Where the power lead enters a servo motor we need one seal for lead, hood and window, to IP65. It must also hold back liquid epoxy when the motor is potted.

Origin on the frame's flat: x along the lead as it leaves, z outward.

- Lead: jacket 6 across, axis at z = 5.5. A ferrule flange, 9 across, faces the seal at x = 10.85. A pull on the lead must pass through the seal into the hood.
- Window: 4 along x by 9.6, corners of radius 1.8, centred at x = −10.15, through a wall 2 mm thick in the middle and 2.4 at the window's ends. Three cores of 1.6 pass it, 3.2 apart.
- Hood: rim 28 by 13, with a bay 10.4 wide centred at x = −2.3 and reaching y = −17.7. The rim stops at z = 0.8. Its end wall, x = 12.5 to 14, has a round-topped notch of radius 3.8 about the lead.
- Earth lug: on bare metal at (−2.3, −12.5), 5.5 across, its barrel toward +y.

The frame reaches about 100 °C. One a motor, 50,000 a year.

Three separate seals would leave joints between them, so I mould gasket, lead bush and window plug as one piece in nitrile. At 100 °C nitrile has little margin, and its ageing needs a test.

The gasket follows the hood's rim and is 1 mm thick; the hood presses it to 0.8. The bush has a radius of 4.1 in a notch of 3.8, so the hood squeezes it 0.3 onto the jacket.

A collar of radius 4.8, 1.5 thick, stands inside the end wall. When the lead is pulled, the ferrule pushes on the collar and the collar on the wall. A nose runs 2 mm past the hood.

The plug keeps the resin in by its squeeze. With holes and plug exactly as large as cores and window, no rubber would be squeezed, and a moulding 0.1 off would leave a gap. So the three holes are 1.3 for the 1.6 cores, with 1.9 of rubber between them, and the plug is 4.3 by 9.9, which gives 0.15 of squeeze on every side. This presses the rubber's section from 35.3 to 29.6 mm², so the plug grows 19% longer. It is therefore moulded 1.6 long: in the window it reaches about 1.9, and stays out of the frame's bore, where the rear bracket enters. An opening of 6.6 with a slot for the barrel lets the earth lug lie on bare metal. At least 1.8 mm of gasket remains round its eye.

CAD program (CadQuery, mm):

```python
"""Power lead bush. Its plug is squeezed between the window and the three phase cores."""

import cadquery as cq

STACK_AT = 18.5
STACK_L = 45
STACK_END = STACK_AT + STACK_L
WALL_H = 5.6
RING_AT = STACK_END + WALL_H
RING_T = 1.2
POWER_CORE = 1.6
CORE_PITCH = 3.2
PHASES = {"U": 0, "V": -1, "W": 1}
CORES_AT = RING_AT + RING_T + POWER_CORE / 2 + 0.05
POWER_OUTLET_AT = 61
POWER_HOOD_L = 28
WINDOW_W = 9.6
POWER_WINDOW = (4, 1.8)
HOOD_W = 13
HOOD_WALL = 1.5
HOOD_EDGE = 2
GASKET_T = 1
BUSH_R = 4.1
BUSH_NOSE = 2
LEAD_H = 5.5
BUSH_COLLAR_R = 4.8
BUSH_COLLAR_T = 1.5
ANCHOR_PLAY = 0.15
POWER_SLEEVE_L = 1.6  # squeezed, it grows to 1.9 in a wall of 2
PLUG_SQUEEZE = 0.15  # on every side, against the window and round each core
POWER_LEAD = 6
EARTH_X = -2.3
EARTH_Y = -12.5
BAY_L = 10.4
BAY_END = 17.7
LUG_L = 9
LUG_BARREL = 3
LUG_ROOM = 6.6


def arch(radius, x):
    """A round-topped outline across the lead, at x."""
    return (
        cq.Workplane("YZ", origin=(x, 0, 0))
        .moveTo(-radius, 0)
        .lineTo(radius, 0)
        .lineTo(radius, LEAD_H)
        .threePointArc((0, LEAD_H + radius), (-radius, LEAD_H))
        .close()
    )


def collar_x(length):
    """Where the bush begins, in a hood of that length; the ferrule's flange lies against it."""
    return length / 2 - HOOD_WALL - ANCHOR_PLAY - BUSH_COLLAR_T


def gasket_plate(length, bay, inset=0):
    plate = (
        cq.Workplane("XY")
        .rect(length, HOOD_W - 2 * inset)
        .extrude(GASKET_T)
        .edges("|Z")
        .fillet(HOOD_EDGE)
    )
    if bay:
        plate = plate.union(
            cq.Workplane("XY", origin=(EARTH_X, -BAY_END / 2, 0))
            .rect(BAY_L - 2 * inset, BAY_END - 2 * inset)
            .extrude(GASKET_T)
            .edges("|Z")
            .fillet(HOOD_EDGE)
        )
    return plate


def lead_bush(length, lead, window_x, window, sleeve_l, bay=False):
    """Gasket, bush with its collar, and a plug for the window in one; the hood presses it shut on the lead's jacket."""
    start = collar_x(length)
    plug = (
        cq.Workplane("XY", origin=(window_x, 0, 0))
        .rect(window[0] + 2 * PLUG_SQUEEZE, WINDOW_W + 2 * PLUG_SQUEEZE)
        .extrude(-sleeve_l)
        .edges("|Z")
        .fillet(window[1] + PLUG_SQUEEZE)
    )
    bore = cq.Workplane("YZ", origin=(start, 0, LEAD_H)).circle(lead / 2).extrude(length)
    return (
        gasket_plate(length, bay, 0.1)
        .union(plug)
        .union(arch(BUSH_R, start).extrude(length / 2 + BUSH_NOSE - start))
        .union(arch(BUSH_COLLAR_R, start).extrude(BUSH_COLLAR_T))
        .cut(bore)
    )


window_x = POWER_OUTLET_AT - CORES_AT
blank = lead_bush(POWER_HOOD_L, POWER_LEAD, window_x, POWER_WINDOW, POWER_SLEEVE_L, bay=True)
cores = (
    cq.Workplane("XY", origin=(window_x, 0, 0))
    .rarray(CORE_PITCH, CORE_PITCH, 1, len(PHASES))
    .circle(POWER_CORE / 2 - PLUG_SQUEEZE)
    .extrude(POWER_SLEEVE_L, both=True)
)
# the earth lug lies on the bare frame
lug = (
    cq.Workplane("XY", origin=(EARTH_X, EARTH_Y + (LUG_L + LUG_BARREL) / 2, 0))
    .rect(LUG_BARREL + 1, LUG_L + LUG_BARREL)
    .extrude(POWER_SLEEVE_L, both=True)
    .edges("|Z")
    .fillet(1)
)
lug_room = (
    cq.Workplane("XY", origin=(EARTH_X, EARTH_Y, 0))
    .circle(LUG_ROOM / 2)
    .extrude(POWER_SLEEVE_L, both=True)
)

result = blank.cut(cores).cut(lug.union(lug_room))
```
